This pulley turns the ball spline nut that rotates a robot's tool. Heights run from the nut's end face. The nut's end is 36 mm in diameter and 10 long, with six M3 threads on 27 mm, and a 16 mm shaft passes through it; a fixed ring lies at −10. A 3GT belt, 15 mm wide, runs with its middle at +1.7 and comes from a flanged 16-tooth pinion, at 3 to 1. Another turning hub, 39 mm across, reaches down to +3.5, and a 49 mm disc on it to +11.5. The peak torque is 6 N m. The shop cuts no belt teeth, and it needs 200 pulleys a year.

Three to one from 16 teeth makes 48. With no tooth cutting in the shop, the blank is sawn from ready-toothed 3GT bar in 6061, then turned and drilled.

The belt runs almost level with the nut's end, so the pulley is a cup with a web inside its rim. The cup fits over the 36 mm end, which centres it, and six countersunk M3 screws hold the 2.5 mm web. At 6 N m they share 6 / 0.0135 = 444 N, 74 N each. An 18 mm hole clears the shaft.

Beyond the web the rim goes on round a 40 mm recess. The other hub turns inside that with 0.5 mm all round and 1 mm endways. The price is a rim only 1.3 mm thick under the grooves there.

The rim is 18.2 mm long with chamfered ends, which leaves 17.2 mm of full teeth for the 15 mm belt. The pinion's flanges guide the belt, so this pulley needs none.

The model, in build123d:

```python
"""Spline pulley, drawn upside down: z = 0 is the web's outer face, 2.5 above the nut's end face, and z runs toward the nut."""

import functools
import math
from types import SimpleNamespace as Sizes
from build123d import *

LEAD_IN = 0.5
THREADS = {3: (0.5, 3.4), 4: (0.7, 4.5), 5: (0.8, 5.5), 12: (1.75, 13.5)}
SUNK_HEAD = 6.72  # ISO 10642 M3
NUT_END, NUT_TAIL, NUT_END_PCD, NUT_END_SCREWS = 36, 32, 27, 6
SPLINE_NUT = Sizes(z=136, l=50, ring=(22, 40), ends=(NUT_TAIL, NUT_END))
PITCH = 3
BELT_LAND = 0.38
GAP_R, GAP_DEPTH, GAP_FLANK, TOOTH_R = 0.9, 1.25, 9, 0.3  # the 3GT groove of every pulley: round bottom, depth, flank angle, rounded tips
NUT_TEETH = 48
PINION_TEETH = 16
LONG_BELT = Sizes(big=NUT_TEETH, small=PINION_TEETH, teeth=94, w=15, z=187.7, centres=91.7)
OPEN_SIDE = 1.1
WEB_T, WEB_BORE, WEB_BOSS = 2.5, 18, 39
SPLINE_WEB_Z = SPLINE_NUT.z + SPLINE_NUT.l + WEB_T
SPLINE_TEETH = [SPLINE_WEB_Z - LONG_BELT.z + side * (LONG_BELT.w / 2 + OPEN_SIDE + LEAD_IN) for side in (-1, 1)]


def polar(r, degrees):
    return r * math.cos(math.radians(degrees)), r * math.sin(math.radians(degrees))


def bolt_circle(d, angles):
    """Points on a circle: at the given angles, or so many evenly spaced."""
    return [polar(d / 2, a) for a in (angles if isinstance(angles, tuple) else [360 * k / angles for k in range(angles)])]


def section(points):
    """A half section (r, z), to revolve about z."""
    return Face(Wire.make_polygon([(r, 0, z) for r, z in points]))


def clear(m):
    return THREADS[m][1] / 2


def at(points, z=0, down=False):
    """Places at those points; their z points up, or down."""
    return [Location((x, y, z), (180 * down, 0, 0)) for x, y in points]


def pitch_r(teeth):
    return teeth * PITCH / (2 * math.pi)


def tip_r(teeth):
    return round(pitch_r(teeth) - BELT_LAND, 2)


@functools.cache
def toothed(teeth):
    """The section of a 3GT pulley; the first groove lies on +x."""
    centre, (across, inward) = GAP_R - GAP_DEPTH, polar(GAP_R, GAP_FLANK)
    mouth = across + (1 - centre + inward) * math.tan(math.radians(GAP_FLANK))
    with BuildSketch() as gap:
        with BuildLine():
            bottom = ThreePointArc((centre - inward, across), (-GAP_DEPTH, 0), (centre - inward, -across))
            Polyline(bottom @ 1, (1, -mouth), (1, mouth), bottom @ 0)
        make_face()
    with BuildSketch() as wheel:
        Circle(tip_r(teeth))
        with PolarLocations(tip_r(teeth), teeth):
            add(gap.sketch, mode=Mode.SUBTRACT)
        fillet(wheel.vertices().filter_by(lambda v: math.hypot(v.X, v.Y) > tip_r(teeth) - 0.01), TOOTH_R)
    return wheel.face()


def led_in(teeth, low, high):
    """Half section of a pulley's rim, from its lower face up; the chamfers lead the belt on."""
    r, edge = tip_r(teeth) + LEAD_IN, 2 * LEAD_IN
    return [(r - edge, low), (r, low + edge), (r, high - edge), (r - edge, high)]


def nut_pulley_cup(height):
    """From the mouth of the cup that fits the nut's end, down to the web's outer face at z = 0."""
    return [(NUT_END / 2 + LEAD_IN, height), (NUT_END / 2, height - LEAD_IN), (NUT_END / 2, WEB_T), (WEB_BORE / 2, WEB_T), (WEB_BORE / 2, 0)]


rim = led_in(NUT_TEETH, *SPLINE_TEETH)

low, high = rim[0][1], rim[-1][1]
step = (WEB_BOSS + 1 if low < 0 else WEB_BOSS) / 2
with BuildPart() as pulley:
    extrude(Pos(0, 0, min(low, 0)) * toothed(NUT_TEETH), amount=high - min(low, 0), dir=(0, 0, 1))
    revolve(section([(step, 0), (step, low), *rim, *nut_pulley_cup(high)]), Axis.Z, mode=Mode.INTERSECT)
    with Locations(*at(bolt_circle(NUT_END_PCD, NUT_END_SCREWS), 0, down=True)):
        CounterSinkHole(clear(3), SUNK_HEAD / 2, WEB_T, counter_sink_angle=90)

result = pulley.part
```
